When a robot vacuum parks on its dock, sprung contacts press up against two metal pads under its belly and charge it from a 1 A adapter. Each pad lies flat under a plastic floor 2.2 mm thick that has two slots, 1.0 x 9.4 mm, centred 7.7 mm to either side of the pad's middle; inside the robot, a wire with a push-on terminal for a 2.8 x 0.5 mm blade must reach it. The pads are wiped at every docking, get damp from mopping and mustn't loosen over years of use, and 100,000 a year are needed.

One piece of sheet can be contact, fixing and terminal together, which saves a rivet and a soldered joint. I stamp it from 0.5 mm brass, the thickness that the push-on terminal asks for, and plate it with nickel against wear and damp.

The pad is 16 mm square overall, a wide target for a robot that parks a little off line. Two opposite edges turn up with a rounded bend over their middle 9 mm, so contacts that arrive there slide onto the pad without catching. Beside the bends the edge lies 1.6 mm further in. Cut square, it would be a step of 0.5 mm that can catch a contact more than 4.5 mm off line, so the die also rounds the pad's lower edge to a radius of 0.3 mm, everywhere but at the bends. That leaves 0.2 mm upright. A contact whose tip is rounded to 1 mm or more meets the curve where it slopes at 52 degrees or less, and slides on; one rounded to little more than 0.2 mm meets it nearly upright and can still catch.

Each turned-up tab is 9 mm wide and passes through its slot. Near the floor's upper face it splits in three. The middle is a 2.8 mm blade that stands 7.5 mm above the floor. The two outer prongs are folded outward over the plastic and clamp its 2.2 mm between themselves and the pad. Slits 1 mm wide let the prongs fold without bending the blade.

Both tabs are alike, so the plate fits either way round and the wire can go on either blade.

The part in build123d (millimetres):

```python
"""Charge plate."""

import math
from build123d import *

WALL = 2.2
DRAFT = 0.6
SIDES = (-1, 1)  # left, right
PLATE_SIDE = 16
PLATE_T = 0.5
PLATE_TAB = 9
PLATE_BLADE, PLATE_SLIT, PLATE_LAP = (2.8, 7), 1, 2.5  # a blade for a 2.8 x 0.5 push-on terminal, between two prongs


def outline(*points):
    """A face from corner to corner; four numbers are an arc through the first pair to the second."""
    edges, at = [], points[0]
    for point in (*points[1:], points[0]):
        if len(point) == 4:
            edges.append(Edge.make_three_point_arc(at, point[:2], point[2:]))
        elif math.dist(at, point) > 1e-6:
            edges.append(Edge.make_line(at, point))
        at = point[-2:]
    face = Face(Wire(edges))
    return Sketch([face if face.normal_at().Z > 0 else -face])


def rect(x0, x1, y0, y1, corner=0):
    with BuildSketch() as sketch:
        with Locations(((x0 + x1) / 2, (y0 + y1) / 2)):
            Rectangle(abs(x1 - x0), abs(y1 - y0))
        if corner:
            fillet(sketch.vertices(), corner)
    return sketch.sketch


def prism(sketch, start, end, draft=DRAFT, along="Z"):
    """The sketch extruded from start, where it has its size, to end; it narrows by the draft. Along Y its axes are x and z, along X they are y and z."""
    plane, sign = {"Z": (Plane.XY, 1), "Y": (Plane.XZ, -1), "X": (Plane.YZ, 1)}[along]
    plane = plane.offset(sign * start)
    way, solids = plane.z_dir * math.copysign(1, sign * (end - start)), []
    for face in sketch.faces():
        solid = extrude(plane * face, amount=abs(end - start), dir=way, mode=Mode.PRIVATE).solid()
        walls = [f for f in solid.faces() if abs(f.normal_at().dot(way)) < 0.5]
        solids.append(solid.draft(walls, Plane(plane.origin, z_dir=way), draft) if draft else solid)
    return solids


def pad(sketch, start, end, draft=DRAFT, along="Z"):
    add(prism(sketch, start, end, draft, along))


def plate_section(lap, folded=False):
    """A charge plate across its two tabs, whose prongs are folded outward over the floor once it is in."""
    x, t, high = PLATE_SIDE / 2, PLATE_T, PLATE_T + WALL
    bend = lambda r: (x - 2 * t + r * math.sqrt(0.5), 2 * t - r * math.sqrt(0.5))
    tip = [(x, high), (x + lap, high), (x + lap, high + t), (x - t, high + t)] if folded else [(x, high + t + lap), (x - t, high + t + lap)]
    half = outline((0, 0), (x - 2 * t, 0), (*bend(2 * t), x, 2 * t), *tip, (x - t, 2 * t), (*bend(t), x - 2 * t, t), (0, t))
    return half + half.mirror(Plane.YZ)


folded = True

with BuildPart() as plate:
    pad(rect(1.6 - PLATE_SIDE / 2, PLATE_SIDE / 2 - 1.6, -PLATE_SIDE / 2, PLATE_SIDE / 2, 1), 0, PLATE_T, 0)
    fillet(plate.faces().sort_by(Axis.Z)[0].edges(), 0.3)  # contacts that arrive beside the bends slide on over this edge
    pad(plate_section(-PLATE_T - 0.6), -PLATE_TAB / 2, PLATE_TAB / 2, 0, "Y")
    pad(plate_section(PLATE_BLADE[1]), -PLATE_BLADE[0] / 2, PLATE_BLADE[0] / 2, 0, "Y")
    for side in SIDES:
        pad(plate_section(PLATE_LAP, folded), side * (PLATE_BLADE[0] / 2 + PLATE_SLIT), side * PLATE_TAB / 2, 0, "Y")

result = plate.part
```
